- Job: take the drive from a robot's swivel motor to a large gear deep in the turret.
- Datum: the motor's flange face; distances run along the shaft.
- Motor: shaft Ø22, ending at 55 mm, with an M6 thread in its end and a 6 mm key from 20.5 to 52.5 mm.
- Needle bearing in the turret: for a Ø35 journal, from 58 to 70 mm. It has no inner ring.
- Gear: 69 teeth, module 1.5, 20°, from 90 to 106 mm, its axis 66 mm away.
- Turret's hole: Ø46 down to 57 mm, then Ø38 below the bearing. Motor and pinion go in together from the motor's side.
- 8.6 N·m continuous, about 21 N·m peak, up to 4,000 rpm, in grease.
- 400 needed yearly.

The teeth work almost 100 mm from the motor's flange, so the pinion is a long sleeve that runs in the needle bearing close behind them. The centre distance leaves 19 teeth. Their tip circle of 31.5 mm passes through the Ø35 bearing when the motor is lowered in.

At 21 N·m the tooth force is 21/0.01425, about 1,500 N. The teeth are 18 mm wide, 1 mm past the gear at each end. A Ø24 neck behind them lies just under the 24.75 mm root, so the hob runs out freely.

The needles roll straight on the journal. I therefore take 42CrMo4, induction-harden teeth and journal, and grind the journal and the Ø22 bore.

The key carries the torque. An M6 screw, sunk through the toothed end, draws the sleeve against the shaft's end. A Ø8 hole in the side lets the slotting tool run out at the end of the keyway.

The part in build123d (millimetres):

```python
"""Swivel pinion. The motor's flange face lies at z = 300 and its shaft points down, so a distance d along the shaft is at z = 300 - d."""

import math
from typing import NamedTuple
from build123d import *

STOCK = 3  # cast on to each machined face
LEAD_IN = 0.5
PITCH = {3: 0.5, 4: 0.7, 5: 0.8, 6: 1, 8: 1.25, 10: 1.5, 12: 1.75, 16: 2, 20: 1.5}
CLEAR = {3: 3.4, 4: 4.5, 5: 5.5, 6: 6.6, 8: 9, 10: 11, 12: 13.5, 16: 17.5}
UP = (Align.CENTER, Align.CENTER, Align.MIN)
CUT = Mode.SUBTRACT
CENTRE = [(0, 0)]


def polar(r, angle):
    return r * math.cos(math.radians(angle)), r * math.sin(math.radians(angle))


def level(z, way=1, x=0, y=0):
    """A plane across Z that looks up or down; its own y stays the piece's y."""
    return Plane((x, y, z), (way, 0, 0), (0, 0, way))


def outline(circles, plane=Plane.XY, inset=0):
    """The face inside a belt of tangents and arcs laid round the circles."""
    circles = [(x, y, r - inset) for x, y, r in circles]
    if len(circles) == 1:
        x, y, r = circles[0]
        return plane * Face(Wire.make_circle(r, Plane((x, y, 0))))
    pairs = list(zip(circles, circles[1:] + circles[:1]))
    ways = [math.degrees(math.atan2(b[1] - a[1], b[0] - a[0]) - math.acos((a[2] - b[2]) / math.dist(a[:2], b[:2]))) for a, b in pairs]
    rim = lambda c, angle: Vector(*c[:2]) + Vector(*polar(c[2], angle))
    edges = []
    for k, (a, b) in enumerate(pairs):
        if a[2]:
            wrap = (ways[k] - ways[k - 1]) % math.copysign(360, a[2])
            edges.append(Edge.make_three_point_arc(*(rim(a, ways[k - 1] + wrap * t) for t in (0, 0.5, 1))))
        edges.append(Edge.make_line(rim(a, ways[k]), rim(b, ways[k])))
    return plane * Face(Wire(edges))


def pad(circles, plane, height, inset=0, mode=Mode.ADD):
    extrude(outline(circles, plane, inset), height, dir=plane.z_dir, mode=mode)


def turned(profile, plane=Plane.XY, mode=Mode.ADD):
    """A revolve of (diameter, z) points about the plane's normal."""
    section = Face(Wire.make_polygon([(d / 2, 0, z) for d, z in profile]))
    revolve(plane * section, Axis(plane.origin, plane.z_dir), mode=mode)


def barrel(d, z0, z1, plane=Plane.XY, mode=Mode.ADD):
    turned([(0, z0), (d, z0), (d, z1), (0, z1)], plane, mode)


class Land(NamedTuple):
    """A milled face inside an outline, as a band of this width."""
    face: Plane
    circles: list
    width: float = 30
    height: float = STOCK + 2


class Seat(NamedTuple):
    """A bored recess, with a lead-in if it is a fit."""
    face: Plane
    d: float
    depth: float
    fit: bool = False


class Countersink(NamedTuple):
    """A lead-in of 30 degrees at the mouth of a bore that an O-ring enters."""
    face: Plane
    d: float
    depth: float

    @property
    def mouth(self):
        return self.d + 2 * self.depth * math.tan(math.radians(30))


class Undercut(NamedTuple):
    """A ring milled round a neck, or in the wall of a bore, below the face."""
    face: Plane
    d: float
    outside: float
    width: float
    in_bore: bool = False


class Groove(NamedTuple):
    """The track of an end mill along a closed path."""
    face: Plane
    path: Wire
    width: float
    depth: float


def band(path, width):
    return Face(path.offset_2d(width / 2), [path.offset_2d(-width / 2)])


class Slot(NamedTuple):
    """The track of an end mill between two spots."""
    face: Plane
    spots: list
    d: float
    depth: float


class Holes(NamedTuple):
    """Holes of one kind: "drill", "flat" (spot face, counterbore), "ream", "tap" (blind) or "nut" (tapped through)."""
    face: Plane
    spots: list
    d: float
    depth: float
    kind: str = "drill"

    def places(self, rise=0):
        return [self.face.location * Pos(x, y, rise) for x, y in self.spots]


def pilot(holes):
    """Diameter and depth of the drill under a thread."""
    return round(holes.d - PITCH[holes.d] + 0.01, 1), holes.depth + 3 * PITCH[holes.d]


def radial(plane, r, angle, z=0):
    """A plane that looks outward from the axis of another."""
    return Plane(plane.location * Plane((*polar(r, angle), z), (0, 0, 1), (*polar(1, angle), 0)).location)


def machine(cuts):
    """Takes lands, seats, grooves, slots and holes out of the piece being built."""
    for cut in cuts:
        if isinstance(cut, Land):
            pad(cut.circles, cut.face, cut.height, -3, CUT)
        elif isinstance(cut, Seat):
            mouth = [(cut.d, -LEAD_IN), (cut.d + 2 * LEAD_IN, 0), (0, 0)] if cut.fit else [(cut.d, 0), (0, 0)]
            turned([(0, -cut.depth), (cut.d, -cut.depth), *mouth], cut.face, CUT)
        elif isinstance(cut, Countersink):
            turned([(0, -cut.depth), (cut.d, -cut.depth), (cut.mouth, 0), (0, 0)], cut.face, CUT)
        elif isinstance(cut, Undercut):
            turned([(cut.d, 0), (cut.outside, 0), (cut.outside, -cut.width), (cut.d, -cut.width)], cut.face, CUT)
        elif isinstance(cut, Groove):
            extrude(cut.face * band(cut.path, cut.width), cut.depth, dir=-cut.face.z_dir, mode=CUT)
        elif isinstance(cut, Slot):
            pad([(x, y, cut.d / 2) for x, y in cut.spots], cut.face, -cut.depth, mode=CUT)
        else:
            floor = [(0, -cut.depth)]
            if cut.kind == "tap":
                d, depth = pilot(cut)
                floor = [(0, -depth - 0.18 * d), (d, -depth), (d, -cut.depth)]
            with BuildPart(mode=Mode.PRIVATE) as tool:
                turned([*floor, (cut.d, -cut.depth), (cut.d, 0), (0, 0)])
            add([place * tool.part for place in cut.places()], mode=CUT)


SWIVEL_MODULE = 1.5
SWIVEL_PINION_TEETH = 19
PINION_JOURNAL = 35


def stepped(z, *steps, inside=False, edge=LEAD_IN):
    """(diameter, z) points of a stepped shaft or bore from z upward; each step is (diameter, to z). Every outer corner has a lead-in."""
    way, points = -1 if inside else 1, []
    sizes = [-way * math.inf, *(d for d, _ in steps), -way * math.inf]
    for before, (d, top), after in zip(sizes, steps, sizes[2:]):
        eased = d - way * 2 * edge
        points += [(eased, z), (d, z + edge)] if way * (d - before) > 2 * edge else [(d, z)]
        points += [(d, top - edge), (eased, top)] if way * (d - after) > 2 * edge else [(d, top)]
        z = top
    return points


def bored(z, *steps):
    return stepped(z, *steps, inside=True)


class Teeth(NamedTuple):
    module: float
    count: int
    low: float
    high: float
    backlash: float = 0.06

    @property
    def tip(self):
        return self.module * (self.count + 2)


class Turning(NamedTuple):
    """A turned piece, with the holes, teeth and keyway (width, depth from the axis, from, to) that follow, and grooves for circlips and O-rings (diameter, from, to), outside and in the bore."""
    outer: list
    bore: list = []
    holes: list = []
    teeth: Teeth = None
    keyway: tuple = None
    grooves: list = []
    bore_grooves: list = []


def half_tooth(module, count, radius, backlash):
    """Half the angle of a 20 degree involute tooth at this radius."""
    involute = lambda a: math.tan(a) - a
    pitch_r = module * count / 2
    base_r = pitch_r * math.cos(math.radians(20))
    return math.degrees((math.pi * module / 2 - backlash) / (2 * pitch_r) + involute(math.radians(20)) - involute(math.acos(min(1, base_r / radius))))


def gear_outline(teeth):
    m, count = teeth.module, teeth.count
    root, tip = m * (count / 2 - 1.25), teeth.tip / 2 + 0.05
    foot = max(root + 0.1, m * count / 2 * math.cos(math.radians(20)))
    edges = []
    for k in range(count):
        at = lambda r, way, n=k: polar(r, 360 * n / count + way * half_tooth(m, count, r, teeth.backlash))
        for way in (-1, 1):
            edges += [Edge.make_line(at(root, way), at(foot, way)), Edge.make_three_point_arc(at(foot, way), at((foot + tip) / 2, way), at(tip, way))]
        edges += [Edge.make_line(at(tip, -1), at(tip, 1)), Edge.make_line(at(root, 1), at(root, -1, k + 1))]
    return Wire(edges)


CENTRE_GEAR_Z, SWIVEL_SHAFT_END, SWIVEL_PINION_TOP = 196, 245, 278
INPUT_GRIP = 24  # under the screw that draws an input gear on to its shaft
SWIVEL_TEETH = Teeth(SWIVEL_MODULE, SWIVEL_PINION_TEETH, CENTRE_GEAR_Z - 3, CENTRE_GEAR_Z + 15, 0.08)
DRAW_SCREW_HOLES = [Holes(level(SWIVEL_TEETH.low, -1), CENTRE, 11, SWIVEL_SHAFT_END - INPUT_GRIP - SWIVEL_TEETH.low, "flat"),
                    Holes(level(SWIVEL_SHAFT_END - INPUT_GRIP, -1), CENTRE, CLEAR[6], INPUT_GRIP)]
KEYWAY_RUN_OUT = Holes(radial(level(SWIVEL_SHAFT_END + 4.5), 18, 0), CENTRE, 8, 9)
SWIVEL_PINION = Turning(stepped(SWIVEL_TEETH.low, (SWIVEL_TEETH.tip, SWIVEL_TEETH.high), (24, 229), (PINION_JOURNAL, SWIVEL_PINION_TOP)),
                        [(22, SWIVEL_SHAFT_END), *bored(0, (22, SWIVEL_PINION_TOP))[2:]], [*DRAW_SCREW_HOLES, KEYWAY_RUN_OUT], SWIVEL_TEETH,
                        (6, 13.8, SWIVEL_SHAFT_END + 6, SWIVEL_PINION_TOP))  # key DIN 6885 6 x 6
piece = SWIVEL_PINION

with BuildPart() as part:
    turned([(0, piece.outer[0][1]), *piece.outer, (0, piece.outer[-1][1])])
    if piece.bore:
        turned([(0, piece.bore[0][1]), *piece.bore, (0, piece.bore[-1][1])], mode=CUT)
    if piece.teeth:
        gaps = Face(Wire.make_circle(piece.teeth.tip / 2 + 1), [gear_outline(piece.teeth)])
        extrude(level(piece.teeth.low) * gaps, piece.teeth.high - piece.teeth.low, dir=(0, 0, 1), mode=CUT)
    if piece.keyway:
        width, depth, low, high = piece.keyway
        with Locations((depth / 2, 0, low)):
            Box(depth, width, high - low, align=UP, mode=CUT)
    for d, low, high in piece.grooves:
        turned([(d, low), (d + 4, low), (d + 4, high), (d, high)], mode=CUT)
    for groove in piece.bore_grooves:
        barrel(*groove, mode=CUT)
    machine(piece.holes)

result = part.part
```
